This piece shuts the gear chamber in the underside of a gripper and carries the gear. Heights count from the underside. The opening is 21 mm wide up to 2.6 mm, where a retaining ring ends. It is then 20 mm wide up to a flat roof at 12.4 mm, with a 6 mm hole above that to 17.9 mm.

The gear is 5.6 mm thick with an 8 mm bore, and must run between 6.6 and 12.4 mm. It swings a quarter turn and can push sideways with 482 N when a jaw is blocked. Two racks, 10 mm round, drive it and reach into the opening: their axes run 13 mm to either side of the gear's, at 9.5 mm. Coolant must stay out, and the piece must come out again for service from a smooth bore. Make 500 a year.

Cover and axle are one turned piece, so the gear needs no separate pin or bush. Phosphor bronze runs well against hardened steel: 482 N on the 8 mm journal, over the 5 mm of bore between its lead-ins, is 12 MPa.

The journal is held at both ends, by a 6 mm spigot in the roof and by the 20 mm rim below. Its shoulder stops on the roof, and a 12 mm boss carries the gear at the right height with 0.2 mm of end play in all.

The rim has a groove for an 18 x 1 mm O-ring. It seals in the 20 mm part, so the ring passes the wider opening untouched. The outer face has a blind M2.5 thread for pulling the cover out.

The part in CadQuery (millimetres):

```python
"""Pinion cover; its origin is the middle of its outer face, 2.6 mm above the gripper's underside, and Z points up into the gripper."""

import math
import cadquery as cq

PITCH = {2.5: 0.45, 3: 0.5, 4: 0.7, 5: 0.8}  # ISO metric coarse threads
DRILL_POINT = 140
LEAD = 0.3  # chamfer on the ends of rim, journal and spigot
PLAY = 0.03  # comes off each made shaft that runs or slips in an H7 bore
THIN_DEPTH = 0.75
RACK_Z = 9.5
PINION_W = 5.6
PINION_PLAY = 0.1
CHAMBER = 20  # the cover seals here, so that its O-ring passes the circlip's wider bore untouched
CHAMBER_TOP = RACK_Z + PINION_W / 2 + PINION_PLAY
PINION_Z = RACK_Z - PINION_W / 2  # its underside
JOURNAL, SPIGOT, SPIGOT_L = 8, 6, 5  # the pinion turns on the cover's journal, whose spigot is borne in the body
COVER_GROOVE = 22
COVER_SLOT = 1.1
COVER_EDGE = 1.5
COVER_SUNK = COVER_EDGE + COVER_SLOT
PULL_THREAD, PULL_DEPTH = 2.5, 5  # the centre hole is blind, and tapped to pull the cover
COVER_T, COVER_BOSS_D = 2.8, 12
COVER_BOSS_H, COVER_SHOULDER = PINION_Z - PINION_PLAY - COVER_SUNK, CHAMBER_TOP - COVER_SUNK
COVER_H = COVER_SHOULDER + SPIGOT_L
COVER_RING_D, COVER_RING_GROOVE = CHAMBER - 2 * THIN_DEPTH, 1.3


def core(thread):
    return round(thread - PITCH[thread], 2)


def core_depth(thread, depth):
    return depth + 2 * PITCH[thread]


def point_length(d):
    return d / 2 / math.tan(math.radians(DRILL_POINT / 2))


def tapped(thread, depth):
    """A tapped blind hole that enters at the origin and runs up Z."""
    d, drill_depth = core(thread), core_depth(thread, depth)
    return (
        cq.Workplane("XZ")
        .polyline([
            (0, 0),
            (thread / 2, 0),
            (thread / 2, depth),
            (d / 2, depth),
            (d / 2, drill_depth),
            (0, drill_depth + point_length(d)),
        ])
        .close()
        .revolve(360, (0, 0, 0), (0, 1, 0))
    )


def ring(inner, outer, middle, width):
    """A ring or groove about Z."""
    return (
        cq.Workplane("XY", origin=(0, 0, middle - width / 2))
        .circle(outer / 2)
        .circle(inner / 2)
        .extrude(width)
    )


cover = cq.Workplane("XY").circle(COVER_BOSS_D / 2).extrude(COVER_BOSS_H)
for d, height in ((CHAMBER, COVER_T), (JOURNAL, COVER_SHOULDER), (SPIGOT, COVER_H)):
    shaft = cq.Workplane("XY").circle((d - PLAY) / 2).extrude(height).faces(">Z").edges().chamfer(LEAD)
    cover = cover.union(shaft)

cover = cover.cut(ring(COVER_RING_D, COVER_GROOVE, COVER_T / 2, COVER_RING_GROOVE))
cover = cover.cut(tapped(PULL_THREAD, PULL_DEPTH))

result = cover
```
